This part carries the motor and the lower ends of the gear axes in a micro servo. Sizes run from the centre of its lower seam, x toward the output, z up.
- The servo passes a 23.4 x 12.6 mm cut-out.
- A bottom case meets it at z 0, a cover at z 9.1. A tongue on each long wall of the bottom case enters this part: 6 mm long at x 3.8, 0.5 mm high, 11.12 mm across the two. The cover has round chambers, 10.4 mm at x 5.5 and 8.4 mm at x -6.1, to be centred on the shafts.
- Motor, 8 (x) x 10 x 12 mm, 1 W of heat: hangs from z 7.5 at x -6.1; its 4 mm boss points up, with a 2.4 mm pinion above it from z 8.4 to 10.0.
- Gear pin, 1.2 mm: x -0.5, from z 6.6 up, 55 N sideways. A 9.6 mm gear turns round it on a face at z 8.6.
- Bush, 3.04 mm, flange 3.8 x 0.5 mm: x 5.5, flange top at z 8.4; 75 N sideways, 45 N down.
- Potentiometer, 8.6 mm: under z 5.4 at x 5.5, pilot 4 mm, peg 0.9 mm at x 2.0.
- Four M1.4 screws pass at x ±10.2, y ±4.7.
- 50,000 a year.

The motor's heat and the shaft seats ask for metal, and the volume pays for a die, so this is an A380 casting with milled seats.

The motor pocket is 0.1 mm larger than the motor all round and leaves about 1 mm of wall beside it, but only 0.4 mm toward the two screw holes at the motor end. The deck above is only 0.9 mm thick, too thin to hold a pin or a bush. A 5.8 mm boss and a 3 mm wide web under it reach down to z 5.4. They give the pin a 2 mm deep press seat and the bush about 1.5 mm of grip. The bush's flange is sunk flush so that the first gear can pass over it.

Two lips, 0.4 mm high, enter the cover's chambers. The one on the output axis is 10.38 mm across and centres the cover. The one on the motor axis is 8.3 mm, looser, and only stops the cover from turning. Lips and shaft seats are cut from above in one set-up, so they stay true to each other.

CAD program (build123d, mm):

```python
"""Middle case. Its origin is the middle of the lower seam.

The levels of seams, deck, boss, pin and gears below are counted from the servo's base, 9.5 mm under that seam.
"""

from collections import namedtuple
from math import radians, tan
from build123d import *

LENGTH, WIDTH = 23.0, 12.2
LOWER_SEAM = 9.5
COVER_SEAM = 18.6
MIDDLE_DRAFT = 0.5
CORE_DRAFT = 3.0
CORNER_R = 0.5
SEAM_BREAK = 0.1
Stage = namedtuple("Stage", "module pinion wheel z width backlash")
STAGES = {
    1: Stage(0.2, 9, 47, 18.1, 0.8, 0.05),
    2: Stage(0.2, 11, 49, 19.15, 0.8, 0.04),
    3: Stage(0.25, 11, 37, 20.25, 1.5, 0.02),
    4: Stage(0.3, 10, 30, 22.0, 2.5, 0.02),
}
CENTRES = {n: s.module * (s.pinion + s.wheel) / 2 for n, s in STAGES.items()}
OUTPUT_X = 5.5
PIN_X = OUTPUT_X - CENTRES[4]
MOTOR_X = PIN_X - CENTRES[1]
PIN_D = 1.2
PIN_Z = 16.1
PIN_GRIP = 0.015
SMALL_LEAD_IN = 0.1
BUSH_D = 3.0
BUSH_FLANGE = 0.5
FLANGE_SEAT_D = 4.0
WALL = 1.0
ROOM_R = 0.8
FLOOR_R = 0.5
DECK_TOP, DECK_UNDER, BOSS_UNDER, THRUST_D = 17.9, 17.0, 14.9, 2.4
CHAMBER_D = {OUTPUT_X: 10.4, PIN_X: 10.2, MOTOR_X: 8.4}  # in the cover, round each axis
RECESS_D = {OUTPUT_X: 8.4, PIN_X: 9.8, MOTOR_X: 6.4}  # in the middle case, round each axis
LIP_PLAY, LIP_HEIGHT = {OUTPUT_X: 0.02, MOTOR_X: 0.1}, 0.4
LIP_D = {x: CHAMBER_D[x] - play for x, play in LIP_PLAY.items()}
PARTITION_X, POT_BOSS_D, WEB_WIDTH = -0.9, 5.8, 3.0
POST_X, POST_Y = 8.8, 3.4  # where the corner posts round the screws begin
TONGUE_X = 3.8
TONGUE_Y = 5.6
REBATE_LENGTH, REBATE_R, REBATE_DEPTH = 7.7, 1.1, 0.6
SCREW_X = 10.2
SCREW_Y = 4.7
SCREW_HOLE_D = 1.5
CORNERS = [(end, side) for end in (-1, 1) for side in (-1, 1)]
SCREWS = [(end * SCREW_X, side * SCREW_Y) for end, side in CORNERS]
MOTOR_D = 10.0
MOTOR_FLATS = 8.0
MOTOR_CORNER_R = 1.6
MOTOR_PLAY = 0.1
MOTOR_BOSS_D = 4.0
POT_PILOT_D = 4.0
PILOT_DEPTH = 0.6
POT_PEG_X = 2.0
POT_PEG_D = 1.0
PEG_DEPTH = 1.0
ON_BASE = (Align.CENTER, Align.CENTER, Align.MIN)
UPSIDE_DOWN = (180, 0, 0)


def lean(height, angle):
    return height * tan(radians(angle))


def drafted(sketch, height, angle):
    """A sketch extruded up (or down, by a negative height), narrowing on its way by the draft angle."""
    start = Plane(origin=(0, 0, sketch.faces()[0].center().Z), z_dir=(0, 0, height))
    with BuildPart() as body:
        extrude(sketch, amount=abs(height), dir=start.z_dir)
        draft(body.faces().filter_by(Axis.Z, reverse=True), start, angle)
    return body.part


def drilled(d, depth, lead_in=0.0):
    """A blind hole with its lead-in and drill point, from the origin along +Z."""
    mouth = [(d / 2 + lead_in, 0), (d / 2, lead_in)] if lead_in else [(d / 2, 0)]
    with BuildPart() as hole:
        with BuildSketch(Plane.XZ):
            Polygon((0, 0), *mouth, (d / 2, depth), (0, depth + lean(d / 2, 20)), align=None)
        revolve(axis=Axis.Z)
    return hole.part


def room_outline(post_x, post_y, inset, end=None, r=ROOM_R):
    """The inside of the case, between its four corner posts; end cuts it short at the output end."""
    x, y = LENGTH / 2 - WALL - inset, WIDTH / 2 - WALL - inset
    with BuildSketch() as outline:
        with Locations((-x, 0)):
            Rectangle(x + (end or x), 2 * (post_y - inset), align=(Align.MIN, Align.CENTER))
        Rectangle(2 * (post_x - inset), 2 * y)
        fillet(outline.vertices(), r)
    return outline.sketch


def motor_outline(grow=0.0):
    with BuildSketch() as outline:
        Circle(MOTOR_D / 2 + grow)
        Rectangle(MOTOR_FLATS + 2 * grow, 2 * MOTOR_D, mode=Mode.INTERSECT)
        fillet(outline.vertices(), MOTOR_CORNER_R + grow)
    return outline.sketch


def middle_skin(top, stock=0.0):
    more = 2 * lean(stock, MIDDLE_DRAFT)
    with BuildSketch(Plane.XY.offset(-stock)) as footprint:
        RectangleRounded(LENGTH + more, WIDTH + more, CORNER_R)
    return drafted(footprint.sketch, top - LOWER_SEAM + stock, MIDDLE_DRAFT)


def sensor_room(stock=0.0):
    """The cored room under the deck, round the boss and web that carry bush and gear pin."""
    with BuildSketch(Plane.XY.offset(-WALL)) as plan:
        add(room_outline(POST_X, POST_Y, -lean(WALL, CORE_DRAFT)))
        split(bisect_by=Plane.YZ.offset(PARTITION_X), keep=Keep.TOP)
        fillet(plan.vertices().group_by(Axis.X)[0], 1.5 * ROOM_R)
    with BuildSketch(Plane.XY.offset(BOSS_UNDER - LOWER_SEAM - stock)) as boss:
        with Locations((OUTPUT_X, 0)):
            Circle(POT_BOSS_D / 2 - lean(stock, CORE_DRAFT))
            Rectangle(CENTRES[4] + WALL, WEB_WIDTH - 2 * lean(stock, CORE_DRAFT), align=(Align.MAX, Align.CENTER))
    with BuildPart() as room:
        add(drafted(plan.sketch, DECK_UNDER - LOWER_SEAM + WALL, CORE_DRAFT))
        fillet(room.edges().group_by(Axis.Z)[-1], 0.7 * FLOOR_R)
        add(drafted(boss.sketch, DECK_TOP - BOSS_UNDER, -CORE_DRAFT), mode=Mode.SUBTRACT)
    return room.part


seam, deck, boss, thrust = (z - LOWER_SEAM for z in (COVER_SEAM, DECK_TOP, BOSS_UNDER, STAGES[1].z))
with BuildPart() as case:
    add(middle_skin(COVER_SEAM))
    chamfer(case.edges().group_by(Axis.Z)[-1], SEAM_BREAK)
    # Two lips centre the cover on the output axis and clock it on the motor axis
    for x, d in LIP_D.items():
        with Locations((x, 0, seam)):
            Cylinder(d / 2, LIP_HEIGHT, align=ON_BASE)
    chamfer(case.edges().group_by(Axis.Z)[-1], SMALL_LEAD_IN)
    # Gear deck, with a thrust face for the first gear
    for x, d in RECESS_D.items():
        with Locations((x, 0, deck)):
            Cylinder(d / 2, seam + LIP_HEIGHT - deck, align=ON_BASE, mode=Mode.SUBTRACT)
    with Locations((PIN_X, 0, deck)):
        Cylinder(THRUST_D / 2, thrust - deck, align=ON_BASE)
    # Rooms for potentiometer and motor, and rebates for the bottom case's tongues
    add(sensor_room(), mode=Mode.SUBTRACT)
    with BuildSketch():
        with Locations((MOTOR_X, 0)):
            add(motor_outline(MOTOR_PLAY))
    extrude(amount=DECK_UNDER - LOWER_SEAM, mode=Mode.SUBTRACT)
    with BuildSketch():
        with Locations((TONGUE_X, 0)):
            RectangleRounded(REBATE_LENGTH, 2 * TONGUE_Y, REBATE_R)
    extrude(amount=REBATE_DEPTH, mode=Mode.SUBTRACT)
    # Seats of motor, gear pin and bush
    with Locations((MOTOR_X, 0, deck)):
        Hole(MOTOR_BOSS_D / 2)
    with Locations((PIN_X, 0, thrust)):
        add(drilled(PIN_D - PIN_GRIP, STAGES[1].z - PIN_Z, SMALL_LEAD_IN), rotation=UPSIDE_DOWN, mode=Mode.SUBTRACT)
    with Locations((OUTPUT_X, 0, deck)):
        CounterBoreHole(BUSH_D / 2, FLANGE_SEAT_D / 2, BUSH_FLANGE, deck - boss)
    # The potentiometer's pilot and peg, and the screw passages
    with Locations((OUTPUT_X, 0, boss)):
        Cylinder(POT_PILOT_D / 2, PILOT_DEPTH, align=ON_BASE, mode=Mode.SUBTRACT)
    with Locations((POT_PEG_X, 0, boss)):
        add(drilled(POT_PEG_D, PEG_DEPTH), mode=Mode.SUBTRACT)
    with Locations(*SCREWS):
        Hole(SCREW_HOLE_D / 2)

result = case.part
```
